This part carries the wheel of a small toy robot and turns it from a gearmotor. Distances run along the shaft from the gearbox's front face.

- Motor shaft: 3 mm, flat at 2.5 mm, 10 mm long. It must carry no wheel load and must not be pressed on.
- Gearmotor: the housing holds it at its front and about 10 mm further back, with 0.15 mm of play on each side. A 4 mm boss stands 0.8 mm out of its front face.
- ABS housing: 8.2 mm bores at 0.15 to 2.15 and 5.55 to 7.55 mm, with a 14.6 mm chamber between them.
- Wheel plate, two shells closed round the part: a 6 mm hole through a wall at 8.75 to 10.15 mm; behind it a slot 10 mm wide and 19 long; a 3.5 mm seat at 15.5 to 17.3 mm; a cover at 18 mm.
- Torque: 0.07 N m at stall.
- Tilting load 30 N mm; axial pull 10 N.
- Dry, unlubricated, up to 100 rpm.
- 20,000 a year.

Running dry in ABS calls for a different, slippery plastic, so the stem is acetal, moulded in one piece and parted along its axis. A slide forms the bore.

The 8 mm journals run with 0.2 mm of play. A 12 mm collar, 3.2 mm thick, fills the chamber but for 0.1 mm at each end and takes thrust both ways.

The D bore is 3.2 mm round and 2.7 mm across the flat, so the shaft slides in and its flat drives. It has a lead-in cone and is 9.2 mm deep. At the 6 mm waist it leaves 1.4 mm of wall.

The bore's 0.2 mm of play leaves tilting load to journals and collar. The collar lets the stem tilt by 0.2 mm in 8.2, which would swing the gearmotor's rear hold, 14 mm behind the collar, 0.34 mm aside; the D bore's play gives back 0.33 mm and the housing 0.15. A closer bore with 0.06 mm of play would give back only 0.1 mm, so 0.09 mm would be missing and the shaft would take the load first. The price is free turn: up to 11 degrees either way before the flat drives.

Beyond the waist the head is a bar 9.8 mm wide and 18 long that lies in the plate's slot. Its ends work about 15 mm apart, so stall torque loads them with only 0.07 / 0.015 = 4.7 N.

A waist alone would let the plate rock. A 3.5 mm spigot runs on to 17.3 mm and gives it a second grip.

The part in build123d (millimetres):

```python
"""Stem. Journal, thrust collar, keyed head and spigot between the motor's shaft and the turning plate. x runs along the shaft; the gearbox's front face, the brief's datum, lies at x = 23.85."""

import math
from build123d import *

PITCH = 29
GRID = PITCH / 2
DRAFT = 0.6
PLAY = 0.15  # between mouldings that only locate each other
LEAD_IN = 0.4
GROOVE_BACK = 2.36
CROWN = 11.5
CROWN_WALL = 2
DISH_DEPTH = 0.6
PLATE_FACE = GRID + PITCH
NECK_END = PLATE_FACE - CROWN - 0.6
JOURNAL = 8
COLLAR_D = 12
COLLAR_T = 3.2
STEM_WAIST, STEM_HEAD, STEM_HEAD_W, STEM_HEAD_T = 6, 18, 9.8, 1.6  # its head is a bar that lies in the plate's slot
SPIGOT_D = 3.5
MOTOR_FRONT = GRID + CROWN - CROWN_WALL - PLAY
SHAFT_D, SHAFT_FLAT, SHAFT_L = 3, 2.5, 10  # N20 D shaft
SHAFT_PLAY = 0.2  # the shaft can tilt in the stem, so journals and collar bear first: the flat drives it, and collar and housing keep both in place
SUBTRACT = Mode.SUBTRACT
BASE = (Align.CENTER, Align.CENTER, Align.MIN)


def span(x0, x1, y0, y1, mode=Mode.ADD):
    """A rectangle between those limits, in the open sketch."""
    with Locations(((x0 + x1) / 2, (y0 + y1) / 2)):
        Rectangle(abs(x1 - x0), abs(y1 - y0), mode=mode)


collar, shoulder = NECK_END - CROWN_WALL - 0.1, PLATE_FACE - CROWN + DISH_DEPTH - 0.05
head, lean, start, end = PLATE_FACE - CROWN + CROWN_WALL + 0.05, 0.15, MOTOR_FRONT + 1.1, PLATE_FACE - GROOVE_BACK
with BuildPart() as part:
    with BuildSketch():
        Polygon((start, 0), (end, 0), (end - lean, SPIGOT_D / 2), (head + STEM_HEAD_T + lean, SPIGOT_D / 2),
                (head + STEM_HEAD_T - lean, STEM_HEAD / 2), (head + lean, STEM_HEAD / 2), (head, STEM_WAIST / 2),
                (shoulder, STEM_WAIST / 2), (shoulder - lean, JOURNAL / 2), (collar, JOURNAL / 2), (collar - lean, COLLAR_D / 2),
                (collar - COLLAR_T + lean, COLLAR_D / 2), (collar - COLLAR_T, JOURNAL / 2), (start + lean, JOURNAL / 2), align=None)
    revolve(axis=Axis.X)
    with BuildPart(mode=Mode.PRIVATE) as cheek:  # flats that drive the plate
        with BuildSketch(Plane.YZ.offset(shoulder + 0.5)):
            flat, fall = STEM_HEAD_W / 2, STEM_HEAD * math.tan(math.radians(DRAFT))
            Polygon((flat, 0), (flat - fall, -STEM_HEAD), (STEM_HEAD, 0), (flat - fall, STEM_HEAD), align=None)
        extrude(amount=CROWN, dir=(1, 0, 0))
    add([Rot(X=turn) * cheek.part for turn in (0, 180)], mode=SUBTRACT)
    with BuildSketch(Plane.YZ.offset(start - 1)):  # N20 D shaft
        Circle((SHAFT_D + SHAFT_PLAY) / 2)
        span(SHAFT_FLAT - (SHAFT_D - SHAFT_PLAY) / 2, SHAFT_D, -SHAFT_D, SHAFT_D, SUBTRACT)
    extrude(amount=MOTOR_FRONT + SHAFT_L + 0.3 - start + 1, mode=SUBTRACT)
    with Locations(Location((start, 0, 0), (0, 90, 0))):  # lead-in
        Cone(SHAFT_D / 2 + LEAD_IN + 0.05, 0.5, SHAFT_D / 2, align=BASE, mode=SUBTRACT)

result = part.part
```
